A roller brush throws litter forward and up into a bin. The part guides the litter there and carries a rubber lip that stops it escaping underneath. It rises and falls with the roller.

From the roller's axis, y back and z up:

- Roller 80 mm across, 400 long, 900 rpm
- End plates: inner faces 402 mm apart, 4.5 mm holes at (-45.8, -9.9) and (-49.2, 0)
- Lip: 2 mm rubber with a 4 mm bead centred on (-43, -18), pointing 45° down and back; must be replaceable
- Bin wall at y -57; with the roller on the floor its 30 mm high mouth starts at z 26
- Roller raised 25 mm: the mouth starts at z 1 and should be covered
- The deck swings 1 mm toward the bin as it moves
- Floor at z -40 in work
- Wet grit; 3,000 a year

Litter should meet one smooth face from lip to bin. I extrude it in 6063-T6, saw it to 402 mm and anodise it. The face leans 19° away from the roller and comes within 42 mm of the axis, 2 mm off the bristles.

Its top edge lies at z 27.5. In work that is 1.5 mm above the bin's sill, so litter drops over it. Raised, the same blade covers the mouth except for the top 3 to 4 mm.

The blade is 2.5 mm thick and thins to 1 mm at the tip. Low down it thickens to a 9 mm foot, which holds two 3.3 mm ports, tapped M4 from each end, and a keyhole groove. The groove is 0.3 mm wider than bead and lip, so a new lip slides in endways and the end plates keep it there.

The part in CadQuery (millimetres):

```python
"""Deck ramp."""

import math
import cadquery as cq

SIDES = (1, -1)
SHEET = 3
ROLLER_L = 400
HOOD_T = 2.5
HOOD_HALF = ROLLER_L / 2 + 1
PORT_CORE = 3.3
PORT_THREAD = 12
RAMP_R = 42
RAMP_LEAN = 19
RAMP_RUN = (-7.5, 43.5)
RAMP_FOOT = 9
RAMP_PORTS = (5.5, 16)
LIP_SEAT = -3
LIP_L = 27
LIP_T = 2
LIP_BEAD = 4
LIP_SLOPE = 45
LIP_PLAY = 0.3


def sin(degrees):
    return math.sin(math.radians(degrees))


def cos(degrees):
    return math.cos(math.radians(degrees))


PLATE_X = HOOD_HALF + SHEET


def on_ramp(run, deep=0):
    """y and z of a point so far up the ramp and so deep behind its face."""
    return -(RAMP_R + deep) * cos(RAMP_LEAN) - run * sin(RAMP_LEAN), run * cos(RAMP_LEAN) - (RAMP_R + deep) * sin(RAMP_LEAN)


RAMP_SCREWS, LIP_AT = [on_ramp(run, RAMP_FOOT / 2) for run in RAMP_PORTS], on_ramp(LIP_SEAT, RAMP_FOOT / 2)


def ramp_extrusion():
    """The ramp's extrusion: a blade on a foot that has two screw ports and the keyhole groove for the lip."""
    (low, top), knee = RAMP_RUN, RAMP_PORTS[-1] + RAMP_FOOT / 2
    corners = [(low, 0, 0.4), (top, 0, 0.4), (top, 1, 0.4), (top - 5, HOOD_T, 2), (knee + 6, HOOD_T, 3), (knee, RAMP_FOOT, 3), (low, RAMP_FOOT, 2)]
    ramp = (
        cq.Workplane("YZ")
        .polyline([on_ramp(run, deep) for run, deep, _ in corners])
        .close()
        .extrude(HOOD_HALF, both=True)
    )
    for run, deep, radius in corners:
        ramp = ramp.edges(cq.selectors.NearestToPointSelector((0, *on_ramp(run, deep)))).fillet(radius)

    ports = cq.Workplane("YZ").pushPoints(RAMP_SCREWS).circle(PORT_CORE / 2).extrude(HOOD_HALF, both=True)
    groove = (
        cq.Workplane("YZ", origin=(0, *LIP_AT))
        .transformed(rotate=(0, 0, -LIP_SLOPE))
        .circle((LIP_BEAD + LIP_PLAY) / 2)
        .extrude(HOOD_HALF, both=True)
        .center(LIP_L / 2, 0)
        .rect(LIP_L, LIP_T + LIP_PLAY)
        .extrude(HOOD_HALF, both=True)
    )
    return ramp.cut(ports).cut(groove)


def make_deck_ramp():
    """The roller throws litter up its face. Lowered, it ends at the bin's sill; raised, it shuts the bin's mouth."""
    ramp = ramp_extrusion()
    for s in SIDES:
        ramp = ramp.cut(
            cq.Workplane("YZ", origin=(s * PLATE_X, 0, 0))
            .pushPoints(RAMP_SCREWS)
            .circle(4 / 2)
            .extrude(-s * (SHEET + PORT_THREAD))
        )
    return ramp


result = make_deck_ramp()
```
